Each roller of a peristaltic pump turns on a fixed axle between the rotor's two plates. Please design that axle; 360 a year.

Zero is the roller's middle. The plates' inner faces are at ±13.5 mm; each plate is 3 mm thick with a reamed 3.95 mm hole. The roller is 26 mm long and bored 7.5 mm. It has a ball bearing pressed into each end, 4 x 9 x 4 mm, from ±9 to ±13. The bearings' inner rings are 5.6 mm outside. They must slide on by hand: the axle goes in once the first bearing is in the roller, and the second bearing is then pressed in over the axle's free end.

The tube presses on the roller with up to 100 N, 1.5 mm to one side of its middle. The rotor runs at up to 600 rpm, and a burst tube may wet everything. The roller mustn't wander along the axle, but its bearings mustn't be forced apart either.

Only the outer rings turn relative to the load, so the inner rings may slide on. The ends are 3.99 mm: a sliding fit in the 4 mm bearings, yet 0.04 mm over the plates' holes, where they are pressed.

Between the bearings the pin keeps a 5 mm waist. Its shoulders touch the inner rings only, as these are 5.6 mm outside. The waist is 17.9 mm long against 18 mm between the bearings. The roller thus floats by 0.1 mm and is never pushed apart. The waist can't pass a 4 mm bore, so the pin must go in before the second bearing.

The pin is 33 mm long, flush with both plates, and a 0.4 mm chamfer starts the press fit.

The bearing nearer the tube passes on 100 x 12.5 / 22 = 57 N, 2.5 mm from the plate: 142 N mm on 6.2 mm³ is 23 MPa, which is little for steel.

Stainless 303 turns well and stands the wet. The waist is left as the 5 mm bar comes, so only the two ends are turned.

CAD program (build123d, mm):

```python
"""Roller pin."""

from build123d import *

ROLLER_BEARING = (4, 9, 4)
ROLLER_L = 26
CHEEK_T = 3
CHEEK_Z = (11, 41)
PIN_D = ROLLER_BEARING[0] - 0.01  # g6: the bearings' inner rings slide on, as only their outer rings turn
PIN_R, PIN_HALF = PIN_D / 2, (CHEEK_Z[1] + CHEEK_T - CHEEK_Z[0]) / 2
PIN_WAIST = ROLLER_L / 2 - ROLLER_BEARING[2] - 0.05  # a little short, so that it never pushes the two bearings apart
PIN_END = [(2.5, PIN_WAIST), (PIN_R, PIN_WAIST), (PIN_R, PIN_HALF - 0.4), (PIN_R - 0.4, PIN_HALF), (0, PIN_HALF)]
PIN_PROFILE = [(r, -z) for r, z in PIN_END[::-1]] + PIN_END
profile = PIN_PROFILE

with BuildPart() as piece:
    with BuildSketch(Plane.XZ):
        Polygon(*profile, align=None)
    revolve(axis=Axis.Z)

result = piece.part
```
